The camera of a gimbal sits in a frame of four flat pieces. This is the upright on the side away from the tilt motor, 500 a year.

Datum: the tilt axis and the upright's outer face.
- A journal with an M6 thread screws in on the axis, from outside, until its shoulder meets the outer face. The first 1.6 mm under the shoulder are an undercut without thread.
- A bar above, its underside at +48 mm, and a plate below, its top at -38 mm, are 22 mm deep. Each is held by two M3 screws, 6 mm either side of the axis and 3 mm in from the outer face, reaching 6 mm into your part.
- The yoke arm passes 1 mm outside the outer face; the camera begins 9 mm inside it.

The motor makes the other side heavy. To help balance the roll axis, this piece should weigh at least 60 g. It carries half of a 25 N jolt.

Here weight is wanted. A 22 x 86 x 6 mm upright has about 9,000 mm³ left after its holes: 24 g in aluminium, 72 g in steel. So I take stainless 304, which meets the 60 g and needs no protection outdoors; it is blackened for looks.

It is laser-cut from 6 mm sheet. That thickness leaves 3 mm to the camera and gives the journal's M6 thread, past its undercut, 6 - 1.6 = 4.4 mm of hold, which is ample for 12.5 N. It also leaves 1.5 mm of steel on each side of the M3 threads, which are tapped 8 mm deep into both ends.

Two slots, 10 mm wide, lie on the centre line above and below the axis. They end short of the tapped holes. The 12.5 N load is trivial for this section.

CAD program (FreeCAD, mm):

```python
"""Cradle idler side. Of steel, to weigh against the tilt motor.

It is drawn lying on its outer face: y is up, and z runs inward from that face.
"""

import FreeCAD as App
import Part
from FreeCAD import Vector

TILT_FACE = 85
SHAFT_OUT = 5
SHAFT_SEAT = 6
LINK_W = 22
CRADLE_X = TILT_FACE - SHAFT_OUT
CRADLE_LOW = -38
CRADLE_HIGH = 48
CRADLE_BOLTS = [(s * (CRADLE_X - SHAFT_SEAT / 2), y) for s in (-1, 1) for y in (-6, 6)]
PITCH = {2: 0.4, 2.5: 0.45, 3: 0.5, 4: 0.7, 6: 1}


def facing(point, normal):
    return App.Placement(Vector(*point), App.Rotation(Vector(0, 0, 1), Vector(*normal)))


def track(start, end, width):
    """A groove of that width along a straight run."""
    a, b = Vector(*start), Vector(*end)
    along = (b - a).normalize() * (width / 2)
    across = Vector(-along.y, along.x, 0)
    edges = [
        Part.LineSegment(a - across, b - across).toShape(),
        Part.Arc(b - across, b + along, b + across).toShape(),
        Part.LineSegment(b + across, a + across).toShape(),
        Part.Arc(a + across, a - along, a - across).toShape(),
    ]
    return Part.Face(Part.Wire(edges)).extrude(Vector(0, 0, SHAFT_SEAT))


def tapped(d, depth):
    """A blind tapped hole down from the origin, with its tap drill two pitches deeper."""
    core, floor = (d - PITCH[d]) / 2, -depth - 2 * PITCH[d]
    thread = Part.makeCylinder(d / 2, depth, Vector(0, 0, -depth))
    drill = Part.makeCylinder(core, -depth - floor, Vector(0, 0, floor))
    tip = Part.makeCone(0, core, 0.6 * core, Vector(0, 0, floor - 0.6 * core))
    return thread.multiFuse([drill, tip]).removeSplitter()


bore = 6

side = Part.makeBox(LINK_W, CRADLE_HIGH - CRADLE_LOW, SHAFT_SEAT, Vector(-LINK_W / 2, CRADLE_LOW, 0))
side = side.cut(track((0, -17), (0, CRADLE_LOW + 18), 10))
side = side.cut(Part.makeCylinder(bore / 2, SHAFT_SEAT))
side = side.cut(track((0, 17), (0, CRADLE_HIGH - 18), 10))
for _, x in CRADLE_BOLTS[:2]:
    for y in (CRADLE_LOW, CRADLE_HIGH):
        place = facing((x, y, SHAFT_SEAT / 2), (0, y, 0))
        side = side.cut(tapped(3, 8).transformed(place.toMatrix()))

result = side.removeSplitter()
Part.show(result)
```
